- Left half of the bumper belt round a cleaning robot; 400 a year, and as many right halves.
- Datum: floor, middle plane, and x rearward from a point 250 mm ahead of the driven axle.
- Below: a skirt, flank 278 from the middle, nose at x −357, top edge at 234 high. The belt hides that edge.
- Above: covers, flank 270 from the middle, tail at x 468, lower edge at 260.5. They are wider than the frames inside them and are fitted later.
- Chassis plate: top at 256, edge 266 from the middle; from x −148 to 316 it is bent down there into a lip, outer face 274 from the middle. M4 threads in it at x −334, y 44 and x −326, y 130.
- On the plate stand the side frames, outer face 266 from the middle, and the rear frame, face at x 464.
- At the tail a steel flange, face at x 476, leans forward by 4.7°, with M4 threads 234 high, at y 25 and 70.
- A laser scanner looks out just above 260 at the nose: nothing may stand higher.
- A foam safety edge at x −402 must touch first, by 22 mm or more. Its corners have a radius of 120, and it is 285 from the middle at x −265.
- Knocks from trolleys and door frames.

A closed belt with a ledge reaching in to the chassis could only go on before the covers, and after a knock they would have to come off to change it. So each half goes on from its side, with a 0.5 mm gap between them. Both are vacuum-formed in one pull from 6 mm ABS, which takes knocks and needs only one simple tool. The drawn surface is about 1.4 times the footprint, so the sheet is blown up first and thins evenly to about 4 mm. The tool is 5.5 mm wider in the middle than the belt, because a 6 mm cutter parts the halves.

Measured square to the slanted lower edge, the wall leans in by 2.5° toward the top, so the forming comes off a tool that stands on that edge. In place the nose leans by only 0.3°, and the tail by 4.7°. The flank is 285 from the middle, outside the skirt, and the nose at x −366 stays 36 behind the safety edge. Round the corners that lead shrinks to 27 and, over the last few millimetres of width, to 22. That is enough only on the drawing: the foam edge's flank runs back 23 mm there for each millimetre outward, so a forming that stands 0.5 mm too far out leaves 22 − 11 = 11, which misses the need. The foam edge must therefore be made 2 mm wider on each side; the lead at the corners is then about 30, even with the belt 1 mm too far out. The lower edge rises from about 170 high at the nose to 203 at the tail.

On top, a routed ledge reaches in to 266.5, just clear of the side frames and under the covers. At the nose it has two lobes that lie on the plate and take screws. They are countersunk, because the scanner looks over them. Two more go through the tail. The top edge is rounded to 9 mm.

The model, in CadQuery:

```python
"""Left bumper band. Left is toward -y. The model's origin lies at x 50, 186 above the floor, and its x axis rises by 2.2 degrees toward the rear; BUMPER_AT puts it in place."""

import math
import cadquery as cq

SIDES = (-1, 1)  # left, right; the right side mirrors the left
WALL = 4  # formed ABS
SEAM = 0.5
HALF = 270  # half the width of the upper body
BOW = 1000  # radius of the nose, seen from above
REAR_R, REAR_X = 140, 328  # rear corners: radius, and where they begin
TAIL = REAR_X + REAR_R
BELT = 260  # top of the bumper band
SUNK = (4.5, 9.1)  # hole and countersink for M4
BUMPER = dict(nose=-366, half=285, tail=483, corner=108, rear=154, low=186, tilt=2.2, draft=2.5, edge=9)  # in two halves that go on from the sides
DECK_AT = (50, 0, 1107)
BUMPER_SCREWS = [(x, side * y) for side in SIDES for x, y in ((-334, 44), (-326, 130))]  # at the nose, below the laser scanner's view
TAIL_SCREWS = [(side * y, 234) for side in SIDES for y in (25, 70)]  # through the band's tail
INNER = HALF - WALL  # the side frames lie against the covers


def tan(degrees):
    return math.tan(math.radians(degrees))


def polar(radius, degrees):
    return radius * math.cos(math.radians(degrees)), radius * math.sin(math.radians(degrees))


def plan(nose, tail, half, corner, rear, inset=0.0):
    """The robot from above: a bowed nose and round corners."""
    front, back = nose - 20, tail - inset
    return (
        cq.Sketch()
        .push([((front + back) / 2, 0)])
        .rect(back - front, 2 * (half - inset))
        .push([(nose + BOW, 0)])
        .circle(BOW - inset, mode="i")
        .reset()
        .vertices("<X")
        .fillet(corner - inset)
        .reset()
        .vertices(">X")
        .fillet(rear - inset)
        .reset()
    )


DOWN = (0, 0, -1)
BUMPER_AT = cq.Location((DECK_AT[0], 0, BUMPER["low"]), (0, 1, 0), -BUMPER["tilt"])


def level(z):
    """Where a level plane at height z above the floor lies in the band's own frame."""
    return BUMPER_AT.inverse * cq.Location((0, 0, z))


def bumper_body(inset, below=0):
    """Built on its slanted lower edge; its top is level once it is in place."""
    b = BUMPER
    sections = [
        plan(b["nose"] - DECK_AT[0], b["tail"] - DECK_AT[0], b["half"], b["corner"], b["rear"], inset + z * tan(b["draft"])).moved(cq.Location((0, 0, z)))
        for z in (-below, 110)
    ]
    above = cq.Workplane(cq.Plane(level(BELT - inset))).rect(2000, 2000).extrude(200)
    return (
        cq.Workplane("XY")
        .placeSketch(*sections)
        .loft()
        .cut(above)
        .faces(">Z")
        .edges()
        .fillet(b["edge"] - inset)
    )


def bumper_opening():
    """The band's ledge leaves this free; its front screws stand in four lobes."""
    lobe_corners = cq.selectors.BoxSelector((-360, -150, -1), (-325, 150, 1))
    return (
        plan(BUMPER["nose"] + 26, TAIL - WALL + SEAM, INNER + SEAM, 90, REAR_R - WALL)
        .push(BUMPER_SCREWS)
        .circle(14, mode="s")
        .clean()
        .reset()
        .vertices(lobe_corners)
        .fillet(10)
        .reset()
    )


def band_tail(y, z):
    """A plane that touches the bumper band's tail, once it is in place."""
    lean = BUMPER["draft"] + BUMPER["tilt"]
    foot_x, _, foot_z = (BUMPER_AT * cq.Location((BUMPER["tail"] - DECK_AT[0], 0, 0))).toTuple()[0]
    dx, dz = polar(1, lean)
    return cq.Plane(origin=(foot_x - (z - foot_z) * tan(lean), y, z), xDir=(0, 1, 0), normal=(dx, 0, dz))


def band_screws(side):
    """Where the screws of one half stand on it."""
    places = [cq.Location((x, y, BELT)) for x, y in BUMPER_SCREWS if y * side > 0]
    places += [band_tail(y, z).location for y, z in TAIL_SCREWS if y * side > 0]
    return [BUMPER_AT.inverse * place for place in places]


opening = cq.Solid.extrudeLinear(
    bumper_opening().faces().val().moved(level(BELT + 1)),
    cq.Vector(*DOWN) * (WALL + 2),
)
right_half = cq.Workplane("XZ").workplane(offset=SEAM / 2).rect(2000, 1000).extrude(-500)

band = (
    bumper_body(0)
    .cut(bumper_body(WALL, 1))
    .cut(cq.Workplane(obj=opening))
    .cut(right_half)
)

# countersunk holes for ISO 10642 M4 screws
for place in band_screws(-1):
    band = (
        band.copyWorkplane(cq.Workplane(cq.Plane(place)))
        .pushPoints([(0, 0)])
        .cskHole(SUNK[0], SUNK[1], 90, depth=3 * WALL)
    )

result = band
```
